A magnet rotor of about 150 g turns at up to 6000 rpm and has to be balanced in two planes. This part gives the balancing machine something to cut, one at each end of the rotor.

- It lies flat against a ten-sided steel core, 18 mm across flats, and the ends of ten magnets.
- Shaft through its middle: 9.015 mm at most.
- Thin sleeve round it: 22.8 mm inside, bonded to it.
- It must not lead the magnets' field from pole to pole.
- Chips must not cling to the magnets.
- 60,000 a year.

Steel would bridge the poles at the magnets' ends, and its chips would stick to them. Brass does neither, cuts cleanly, and is heavy, so a small cut removes a useful mass. The shape is a plain washer, stamped with hole and outline in one stroke so that they are concentric.

It is 2 mm thick. A 2 mm hole drilled 1.5 mm deep, measured to the tip of a 118° drill so that it stays short of the magnets, at a radius of 9 mm takes out 3.5 mm³, or 30 mg. That is 0.27 g mm, which shifts the mass centre of a 150 g rotor by about 1.8 µm. A few such holes correct the usual errors.

The outside is 22.7 mm and the bore 9.1 mm. Both leave about 0.05 mm all round, for glue under the sleeve and for an easy slide along the shaft.

CAD program (CadQuery, mm):

```python
"""Balance ring."""

import cadquery as cq

CORE_SEAT_D = 9
SLEEVE_D, SLEEVE_T, RING_T, GLUE_GAP = 23, 0.1, 2, 0.05
RING_D, RING_BORE = SLEEVE_D - 2 * SLEEVE_T - 2 * GLUE_GAP, CORE_SEAT_D + 2 * GLUE_GAP

result = cq.Workplane("XY").circle(RING_D / 2).circle(RING_BORE / 2).extrude(RING_T)
```
